Case for the three gear shafts and the motor of a conveyor drive; 3,000 a year. Datum: x from the output axis towards the motor, y from mid-width, z from the base.

- Output, along y at z 180: bearings 110x20 mm, inner faces y ±60; seals 110x10 mm, changed from outside.
- Countershaft, along y at x 35, z 83.9: taper cups 62 mm, backs y ±78.25.
- Bevel pinion, along x at z 83.9: cups 62 and 55 mm, backs x 118.2 and 131.
- Motor, along x at z 152.6: face x 211, spigot 165 mm, eight M8 on 184 mm.
- Wheels of up to 171x52 mm enter at the end face, x −112; cover and plugs stand 13 mm high.
- Four M16 on base (x −40, 110) or end face (z 57, 257), y ±82.5; nothing past either.
- Loads: 1,550 N m, 15 kN radial. Oil: 2.1 litres.

The axes of three gear shafts must stay true whether the case is bolted by its base or its end, so it is one piece of cast iron. A split through both cross shafts, at 180 and 83.9 mm, would slant through four bearing seats. The output and bevel wheels go in through a 90 x 220 mm opening in the end instead, which passes the 171 x 52 mm wheel. The cover's seat lies 14 mm behind the end face and leaves 1 mm over the plugs.

Sand casting round a core forms the oil room inside walls of about 9 mm. The cross bores and the spigot bore are then machined in one set-up.

Each output bearing and its seal share one 110 mm bore that opens outwards, so the seal comes out with the case closed. The pinion's cups are pressed in 0.04 mm tight against a 12.75 mm wall between them, and a 6 mm drilled way leads splashed oil there. Pockets over the foot take the bolts' nuts.

The part in CadQuery (millimetres):

```python
"""Housing."""

from math import cos, radians, sin, tan
import cadquery as cq

MOTOR_PINION = dict(teeth=21, module=1.5, helix=20, shift=0, width=26)
FIRST_WHEEL = dict(teeth=65, module=1.5, helix=-20, shift=0, width=20)
FINAL_PINION = dict(teeth=14, module=2.5, helix=15, shift=0.4, width=60)  # of the bevel wheel's hand: its thrust opposes the wheel's larger one
OUTPUT_WHEEL = dict(teeth=65, module=2.5, helix=-15, shift=-0.4, width=48)


def pitch_radius(gear):
    return gear["teeth"] * gear["module"] / cos(radians(gear["helix"])) / 2


def polar(r, angle):
    return r * cos(radians(angle)), r * sin(radians(angle))


OUTPUT_Z, COUNTER_ANGLE = 180, -70
COUNTER_X, COUNTER_DROP = polar(pitch_radius(FINAL_PINION) + pitch_radius(OUTPUT_WHEEL), COUNTER_ANGLE)
COUNTER_Z = OUTPUT_Z + COUNTER_DROP
MOTOR_Z = COUNTER_Z + pitch_radius(MOTOR_PINION) + pitch_radius(FIRST_WHEEL)
OUTPUT_BEARING = (70, 110, 20)
TAPER_LARGE = dict(bore=30, od=62, width=21.25, cone=20, cup=17, roller=7.5, count=16, angle=14)  # 32206
TAPER_SMALL = dict(bore=30, od=55, width=17, cone=17, cup=13, roller=6, count=19, angle=16)  # 32006
CLIPS = {16: (15.2, 1, 1.1, 2.2, 3.7), 22: (21, 1.2, 1.3, 2.8, 4.2), 30: (28.6, 1.5, 1.6, 3.5, 5),  # DIN 471: groove, ring, slot, back, lug
         50: (53, 2, 2.15, 4.6, 6.5), 62: (65, 2, 2.15, 5.5, 7.3), 110: (114, 4, 4.15, 9, 10.4)}  # DIN 472
COVER_THREAD = (8, 1.25, 14.5, 16.5)
FLANGE_THREAD = (8, 1.25, 14, 16)
SHIM = 1  # a pack of shim rings, made up at assembly for the bevels' contact and for 0 to 0.05 of end play
SEAL_LEAD = (0.35, 2)
EDGE = 0.5  # the chamfer on machined edges that a hand meets
END_X, FLANGE_X, TOP_Z, WALL, DRAFT, STOCK = -112, 211, 284.5, 9, 1, 3
SIDE_Y, FOOT_Y, BOSS_Y, INNER_Y, POCKET_Y = 86, 100, 101, 56, 63.5
FOOT_Z, FOOT_END, RAIL_X, RELIEF = 29, 140, -86, (-10, 80)
LOW_PAD_Z, HIGH_PAD_Z, POCKET_Z, POCKETS, RECESS_X = 91, 207, 84, ((-100, -21), (76, 135)), -35
SHOULDER, NECK_FOOT, NECK_TOP, NECK_FLAT = 45, (120, 203), 247, 38  # the top slopes from SHOULDER down to NECK_FOOT
OUTPUT_BOSS, COUNTER_BOSS, FLANGE_R, FLANGE_CONE, FLANGE_INSIDE, FLANGE_BEVEL = 68, 47, 103, (183, 196), 190, 1.5
LUG_HOLE, LUG_D, LUG_HALF, LUG_END = (102, 264), 22, 7.5, (130, 156)
BOLT_D, BOLT_Y, FOOT_BOLTS, END_BOLTS = 18, 82.5, (-40, 110), (57, 257)  # M16 bolts on 150 x 165 and 200 x 165
SEAT_X, SEAT_Y, OPENING_Y, OPENING_Z, END_INSIDE = -98, 64.5, 45, (42, 262), -76  # the cover's seat and opening
SPIGOT_D, FLANGE_CIRCLE, FLANGE_SCREWS, NOTCH_D = 165, 184, 8, 26
SIDE_PLUGS, SPOT_D, PLUG_SEAT_Y, PLUG_D = ((163, 141), (175, 21)), 24, 83, 16  # all ports are M16 x 1.5: the breather changes place with the highest plug
LEVEL_PLUG = (178, 91)  # on the far side; the fill of 2.1 litres stands at its lower edge
WALL_PORTS = [*[(x, z, -1) for x, z in SIDE_PLUGS], (*LEVEL_PLUG, 1)]  # x, z and side
BREATHER, BREATHER_Z = (138, 24), 245.5
CARRIER_X, CARRIER_R, CARRIER_BORE, BRIDGE = (101, 144), 40, 50, (118, 130, 34, 120)  # inner boss and its wall
CUP_SEATS = (TAPER_LARGE["od"] - 0.04, TAPER_SMALL["od"] - 0.04)  # P7, for the bevel pinion's bearings
OIL_WAY, OIL_WAY_AT, OIL_WAY_SLANT, OIL_SPOT = (6, 22), 133, 40, (10, 12)  # splash feeds the room between those bearings
COVER_Z = 152
COVER_SCREWS = [(u, 60 * k) for u in (-55, 0, 55) for k in range(-2, 3) if u or abs(k) == 2]
OUTPUT_BEARING_Y = 60
OUTPUT_CLIP_Y = OUTPUT_BEARING_Y + OUTPUT_BEARING[2] + SHIM
HUB_END = 49
COUNTER_SPACER = 8
COUNTER_CUP_Y = HUB_END + COUNTER_SPACER + TAPER_LARGE["width"]
HEAD_BACK = 61
LARGE_CUP, SMALL_CUP = HEAD_BACK + SHIM + TAPER_LARGE["width"], 96
SPIGOT_L = 4


def placed(body, *places):
    """Copies of a body at these places."""
    return cq.Workplane().newObject([shape.moved(place) for place in places for shape in body.vals()])


def turned(profile, arc=360):
    """A body of revolution about z from (radius, height) corners."""
    return cq.Workplane("XZ").polyline(profile).close().revolve(arc, (0, 0, 0), (0, 1, 0))


def cylinder(d, height):
    """A cylinder up from z = 0, or down if the height is negative."""
    return cq.Workplane().circle(d / 2).extrude(height)


def drafted(corners, radius, height, place, taper=DRAFT, edge=0):
    """A rounded outline, drawn up with draft; edge rounds its far rim."""
    sharp = cq.Wire.makePolygon([cq.Vector(*corner) for corner in corners], close=True)
    outline = sharp.fillet2D(radius, sharp.Vertices())
    rim = outline.offset2D(-height * tan(radians(taper)), "intersection")[0]
    body = cq.Workplane(obj=cq.Solid.makeLoft([outline, rim.moved(cq.Location((0, 0, height)))]))
    if edge:
        body = body.faces(">Z").edges().fillet(edge)
    return placed(body, place)


def rectangle(u0, u1, v0, v1):
    return [(u0, v0), (u1, v0), (u1, v1), (u0, v1)]


def along_x(x, z, turn=0):
    return cq.Location(cq.Plane((x, 0, z), (0, 1, 0), (1, 0, 0))) * cq.Location((0, 0, 0), (0, 0, 1), turn)


def along_y(x, y, z, way=1):
    return cq.Location(cq.Plane((x, y, z), (0, 0, 1), (0, way, 0)))


def groove(d, start):
    """A circlip groove's corners, for a shaft's or a bore's profile."""
    floor, _, slot = CLIPS[d][:3]
    return [(floor / 2, start), (floor / 2, start + slot)]


def shimmed_groove(d, clip):
    """Where the groove starts whose outer flank backs a circlip that lies from clip on."""
    return clip + CLIPS[d][1] - CLIPS[d][2]


def side(y):
    """The place for side views at this distance toward the viewer."""
    return cq.Location(cq.Plane((0, -y, 0), (1, 0, 0), (0, -1, 0)))


def boss_places(y=0, way=-1):
    return along_y(0, y, OUTPUT_Z, way=way), along_y(COUNTER_X, y, COUNTER_Z, way=way)


def neck_section(inset):
    top, flat, wide, knee = NECK_TOP - inset, NECK_FLAT - 0.4 * inset, SIDE_Y - inset, NECK_FOOT[1] - 0.4 * inset
    return [(0, MOTOR_Z), (0, top + flat * tan(radians(DRAFT))), (-flat, top), (-wide, knee), (-wide, MOTOR_Z)]


def housing_outside():
    """The casting's outer form with its stock. It parts on the middle plane and draws along y."""
    raw_end, raw_base, raw_flange = END_X - STOCK - 1.5, -STOCK - 1.5, FLANGE_X + STOCK
    body = [(END_X + 2, 16), (END_X + 16, 2), (FLANGE_X - 1, 2), (FLANGE_X - 1, NECK_FOOT[1]), NECK_FOOT, (SHOULDER, TOP_Z), (END_X + 2, TOP_Z)]
    foot = [(raw_end, 14), (END_X + 14, raw_base), (RELIEF[0] - 8, raw_base), (RELIEF[0], 1.5), (RELIEF[1], 1.5), (RELIEF[1] + 8, raw_base),
            (FOOT_END, raw_base), (FOOT_END, FOOT_Z), (RAIL_X, FOOT_Z), (RAIL_X, LOW_PAD_Z), (raw_end, LOW_PAD_Z)]
    lug = [(SHOULDER - 15, TOP_Z - 1), (SHOULDER - 15, NECK_FOOT[1]), (LUG_END[1], NECK_FOOT[1]), (LUG_END[1], NECK_TOP), (LUG_END[0], TOP_Z - 1)]
    neck = cq.Workplane("YZ", origin=(SHOULDER, 0, 0)).polyline(neck_section(0)).close().extrude(FLANGE_CONE[1] - SHOULDER)
    flange = turned([(0, FLANGE_CONE[0]), (SIDE_Y - 1, FLANGE_CONE[0]), (FLANGE_R, FLANGE_CONE[1]), (FLANGE_R, FLANGE_X - FLANGE_BEVEL),
                     (FLANGE_R - FLANGE_BEVEL - STOCK, raw_flange), (0, raw_flange + 4)], 180)
    half = (
        drafted(body, 7, SIDE_Y, side(0), edge=4)
        .union(neck)
        .union(placed(flange, along_x(0, MOTOR_Z, 90)))
        .union(drafted(lug, 6, LUG_HALF, side(0), taper=2, edge=2))
    )
    for start, end in POCKETS:  # room for the foot bolts
        half = half.cut(drafted(rectangle(start, end, FOOT_Z - 12, POCKET_Z), 4, SIDE_Y, side(POCKET_Y), taper=-2))
    half = (
        half.cut(drafted(rectangle(RAIL_X - 12, RECESS_X, HIGH_PAD_Z + 4, TOP_Z + 10), 4, SIDE_Y, side(POCKET_Y), taper=-2))
        .union(drafted(foot, 5, FOOT_Y, side(0), edge=2.5))
        .union(drafted(rectangle(END_X + 1.5, RAIL_X - 1, LOW_PAD_Z - 10, HIGH_PAD_Z + 10), 3, FOOT_Y - 4, side(0), edge=2.5))
        .union(drafted(rectangle(raw_end, RAIL_X, HIGH_PAD_Z - 2, TOP_Z + 0.5), 5, FOOT_Y, side(0), edge=2.5))
    )
    for place, r, flare in zip(boss_places(), (OUTPUT_BOSS, COUNTER_BOSS), (6, 2)):
        boss = turned([(0, INNER_Y), (r + flare + 2, INNER_Y), (r + flare, SIDE_Y + 1), (r + 1, BOSS_Y - 2), (r - 3, BOSS_Y + STOCK), (0, BOSS_Y + STOCK)])
        half = half.union(placed(boss, place))
    lug_hole = turned([(0, 0), (LUG_D / 2 - 0.5, 0), (LUG_D / 2 + 0.5, LUG_HALF + 1), (0, LUG_HALF + 1)])
    half = half.cut(placed(lug_hole, along_y(LUG_HOLE[0], 0, LUG_HOLE[1], way=-1)))
    return half.mirror("XZ", union=True)


def housing_core():
    """The oil room, with the prints that form the cover opening and the rough bores."""
    floor, roof, wide, ledge, step = 2 + WALL, TOP_Z - WALL, SIDE_Y - WALL, POCKET_Z + WALL, POCKETS[1][1] + WALL
    far = [(FLANGE_X - 1 - WALL, floor), (FLANGE_X - 1 - WALL, 44), (FLANGE_INSIDE, 54), (FLANGE_INSIDE, NECK_FOOT[1] - WALL),
           (NECK_FOOT[0] - 4, NECK_FOOT[1] - WALL)]
    room = [(END_INSIDE, floor), *far, (SHOULDER - 4, roof), (END_INSIDE, roof)]
    bay = [(step, floor), *far, (OUTPUT_BOSS, 245), (OUTPUT_BOSS + 2, 150), (OUTPUT_BOSS - 6, 130), (COUNTER_X + COUNTER_BOSS + 2, ledge), (step, ledge)]
    neck = (  # the neck's room starts clear of the output bearings' bosses
        cq.Workplane("YZ", origin=(OUTPUT_BOSS + 2, 0, 0))
        .polyline([*neck_section(WALL + 0.5)[:-1], (-INNER_Y + 5, MOTOR_Z)])
        .close()
        .extrude(FLANGE_INSIDE - OUTPUT_BOSS - 5)
    )
    carrier = turned([(CARRIER_BORE / 2 - STOCK, CARRIER_X[0] - 1), (CARRIER_R, CARRIER_X[0]), (CARRIER_R, CARRIER_X[1]), (CARRIER_BORE / 2 - STOCK, CARRIER_X[1] + 1)], 180)
    carrier_bore = turned(rectangle(0, CARRIER_BORE / 2 - STOCK, CARRIER_X[0] - 2, CARRIER_X[1] + 2), 180)
    spigot = turned([(0, FLANGE_INSIDE - 10), (SPIGOT_D / 2 - 7, FLANGE_INSIDE - 8), (SPIGOT_D / 2 - STOCK, FLANGE_INSIDE + 2), (SPIGOT_D / 2 - STOCK, FLANGE_X + 45), (0, FLANGE_X + 48)], 180)
    half = (
        drafted(room, 6, INNER_Y, side(0), edge=3)
        .union(drafted(bay, 6, wide - 20, side(20), edge=3))
        .union(drafted([(END_INSIDE + 2, ledge), (-12, ledge), (-12, 108), (-50, 128), (END_INSIDE + 2, 165)], 6, wide - 20, side(20), edge=3))
        .union(neck)
        .union(drafted(rectangle(END_X, END_INSIDE + 10, *OPENING_Z), 5, OPENING_Y, side(0), edge=4))
        .union(drafted(rectangle(END_X - 45, SEAT_X - STOCK, -15, TOP_Z + 10), 5, SEAT_Y - STOCK, side(0)))
        .cut(drafted(rectangle(*BRIDGE), 4, wide + 1, side(0), taper=-DRAFT))
        .cut(drafted(rectangle(CARRIER_X[0] + 4, CARRIER_X[1] - 4, 0, COUNTER_Z), 3, WALL / 2, side(0)))
        .cut(placed(carrier, along_x(0, COUNTER_Z, 90)))
        .union(placed(carrier_bore, along_x(0, COUNTER_Z, 90)))
        .union(placed(spigot, along_x(0, MOTOR_Z, 90)))
    )
    for place, bore in zip(boss_places(-INNER_Y + 5), (OUTPUT_BEARING[1], TAPER_LARGE["od"])):
        half = half.union(placed(turned([(0, 0), (bore / 2 - 2, 0), (bore / 2 - 4, 80), (0, 80)]), place))
    port_boss = turned([(0, 0), (SPOT_D / 2 + 5, 0), (SPOT_D / 2 + 2, 8), (0, 8)])
    return half.mirror("XZ", union=True).cut(
        placed(port_boss, *[along_y(x, way * (wide + 1), z, way=-way) for x, z, way in WALL_PORTS])  # a boss only where a plug sits
    )


def flange_screw_places():
    return [polar(FLANGE_CIRCLE / 2, (k + 0.5) * 360 / FLANGE_SCREWS) for k in range(FLANGE_SCREWS)]


def drilled(d, depth):
    """A drilled hole with its point, down from z = 0."""
    return turned([(0, 0), (d / 2, 0), (d / 2, -depth), (0, -depth - 0.3 * d)])


def countersink(d):
    """The chamfer at the mouth of a hole that goes down from z = 0."""
    return turned([(0, EDGE), (d / 2 + 2 * EDGE, EDGE), (d / 2 - EDGE, -2 * EDGE), (0, -2 * EDGE)])


def tapped(d, pitch, thread, depth):
    """A blind thread, plain at its major diameter, and the core hole under it."""
    core = (d - pitch) / 2
    return turned([(0, 0), (d / 2, 0), (d / 2, -thread), (core, -thread), (core, -depth), (0, -depth - 0.6 * core)])


SEAT = cq.Location(cq.Plane((SEAT_X, 0, COVER_Z), (0, -1, 0), (-1, 0, 0)))
OIL_MOUTH = cq.Location((OIL_WAY_AT, 0, COUNTER_Z + CARRIER_R - 4), (0, 1, 0), OIL_WAY_SLANT)
PORTS = [*[along_y(x, way * PLUG_SEAT_Y, z, way=way) for x, z, way in WALL_PORTS], cq.Location((*BREATHER, BREATHER_Z))]
RAIL_DRAFT = BOLT_Y * tan(radians(DRAFT))
NUT_SEATS = [*[cq.Location((x, y, FOOT_Z - RAIL_DRAFT)) for x in FOOT_BOLTS for y in (-BOLT_Y, BOLT_Y)],
             *[cq.Location((RAIL_X - RAIL_DRAFT, y, z), (0, 1, 0), 90) for z in END_BOLTS for y in (-BOLT_Y, BOLT_Y)]]
CUP_MOUTHS = (CARRIER_X[0] - COUNTER_X - 1.5, CARRIER_X[1] - COUNTER_X + 1.5)  # where the chamfers of the cups' seats start, clear of the casting


def boss_mouth(r):
    """A cross bore's corners at its mouth: the seal's lead-in, then the chamfer."""
    return [(r, BOSS_Y - EDGE - SEAL_LEAD[1]), (r + SEAL_LEAD[0], BOSS_Y - EDGE), (r + SEAL_LEAD[0] + EDGE, BOSS_Y)]


def pad_chamfers():
    """The square edges of the machined pads and of the cover's seat, on both sides: each chamfer's place, with x along its edge, and its length."""
    lean, heel = tan(radians(DRAFT)), 11  # heel: the slope between base and end face, where it meets the seat
    top, rail = TOP_Z + 0.5, END_X + 1.5 + lean * SEAT_Y
    pad_ends = [(z - way * lean * FOOT_Y, way) for z, way in ((LOW_PAD_Z, 1), (HIGH_PAD_Z - 2, -1), (top, 1))]
    edges = [((END_X, FOOT_Y, 0), (FOOT_END, FOOT_Y, 0), (0, 1, -1)),  # from, to, and the way out of the corner
             ((FOOT_END + lean, -1, 0), (FOOT_END - lean * FOOT_Y, FOOT_Y, 0), (1, lean, -1)),
             ((END_X, FOOT_Y, 0), (END_X, FOOT_Y, top), (-1, 1, 0)),
             *[((END_X, SEAT_Y - 1, z + way * lean * (FOOT_Y - SEAT_Y + 1)), (END_X, FOOT_Y, z), (-1, lean, way)) for z, way in pad_ends],
             *[((END_X, FOOT_Y - 2, z + way / 2), (END_X, FOOT_Y + 0.5, z - 2 * way), (-1, 0.7, 0.7 * way)) for z, way in pad_ends],  # their round corners
             ((SEAT_X, 0, 0), (SEAT_X, SEAT_Y, 0), (-1, 0, -1)),
             ((SEAT_X, SEAT_Y, 0), (END_X, SEAT_Y, 0), (0, -1, -1)),
             ((END_X + heel, SEAT_Y, 0), (END_X, SEAT_Y, heel), (-0.7, -1, -0.7)),
             ((END_X, SEAT_Y, 0), (END_X, SEAT_Y, top), (-1, -1, 0)),
             ((rail, SEAT_Y, LOW_PAD_Z - 1), (rail, SEAT_Y, HIGH_PAD_Z - 1), (-1, -1, 0)),
             ((END_X, SEAT_Y, top - lean * SEAT_Y), (SEAT_X, SEAT_Y, top - lean * SEAT_Y), (0, -1, 1)),
             ((SEAT_X, SEAT_Y, top - lean * SEAT_Y), (SEAT_X, -1, top + lean), (-1, lean, 1))]
    both = [[cq.Vector(x, way * y, z) for x, y, z in edge] for edge in edges for way in (-1, 1)]
    inward = cq.Location((0, 0, -EDGE / 2**0.5))
    return [(cq.Location(cq.Plane((start + end) * 0.5, end - start, out)) * inward, (end - start).Length) for start, end, out in both]


housing = housing_outside().cut(housing_core())

# the machined base, end face and flange
housing = housing.intersect(cq.Workplane().box(FLANGE_X - END_X, 400, 400, centered=(False, True, False)).translate((END_X, 0, 0)))
housing = housing.cut(placed(cylinder(2 * (OUTPUT_BOSS + STOCK), 2 * STOCK), *boss_places(-BOSS_Y), *boss_places(BOSS_Y, 1)))

housing = housing.cut(placed(cq.Workplane().box(2 * SEAT_Y, 2 * TOP_Z, 20, centered=(True, True, False)), SEAT))
housing = housing.cut(placed(tapped(*COVER_THREAD), *[SEAT * cq.Location((u, v, 0)) for u, v in COVER_SCREWS]))

for way in (-1, 1):  # H7 seats of the 6014 and 32206 bearings, with DIN 472 grooves and a lead-in for seal or cap
    for place, d, clip in zip(boss_places(way=way), (OUTPUT_BEARING[1], TAPER_LARGE["od"]), (OUTPUT_CLIP_Y, COUNTER_CUP_Y + SHIM)):
        r, start = d / 2, shimmed_groove(d, clip)
        bore = turned([(0, 0), (r, 0), (r, start), *groove(d, start), (r, start + CLIPS[d][2]), *boss_mouth(r), (0, BOSS_Y)])
        housing = housing.cut(placed(bore, place))

# the bevel pinion's seats, and a notch for the boring bar and the end screw's key
(large, small, inner, notch), (front, rear) = (d / 2 for d in (*CUP_SEATS, CARRIER_BORE, NOTCH_D)), CUP_MOUTHS
seats = turned([(0, front), (large + 2, front), (large, front + 2), (large, LARGE_CUP), (inner, LARGE_CUP), (inner, SMALL_CUP), (small, SMALL_CUP),
                (small, rear - 2), (small + 2, rear), (notch, rear), (notch, FLANGE_X), (0, FLANGE_X)])
housing = housing.cut(placed(seats, along_x(COUNTER_X, COUNTER_Z)))

housing = housing.cut(placed(cylinder(*OIL_SPOT), OIL_MOUTH))
housing = housing.cut(placed(cylinder(OIL_WAY[0], -OIL_WAY[1]), OIL_MOUTH))

flange_face = along_x(FLANGE_X, MOTOR_Z)
housing = housing.cut(placed(cylinder(SPIGOT_D, -SPIGOT_L - 2), flange_face))
housing = housing.cut(placed(tapped(*FLANGE_THREAD), *[flange_face * cq.Location((u, v, 0)) for u, v in flange_screw_places()]))

bolt_places = [*[cq.Location((x, y, 0), (1, 0, 0), 180) for x in FOOT_BOLTS for y in (-BOLT_Y, BOLT_Y)],
               *[cq.Location((END_X, y, z), (0, 1, 0), -90) for z in END_BOLTS for y in (-BOLT_Y, BOLT_Y)]]
housing = housing.cut(placed(drilled(BOLT_D, FOOT_Z), *bolt_places))
housing = housing.cut(placed(countersink(BOLT_D), *bolt_places))
housing = housing.cut(placed(countersink(BOLT_D), *NUT_SEATS))
housing = housing.cut(placed(countersink(SPOT_D), *[along_y(x, way * SIDE_Y, z, way=way) for x, z, way in WALL_PORTS]))

chamfers = [cq.Workplane().box(length, 4 * EDGE, 2 * EDGE, centered=(True, True, False)).val().moved(place) for place, length in pad_chamfers()]
housing = housing.cut(cq.Workplane().newObject(chamfers))

housing = housing.cut(placed(cylinder(SPOT_D, 10), *PORTS))
housing = housing.cut(placed(cylinder(PLUG_D, -17), *PORTS))

result = housing
```
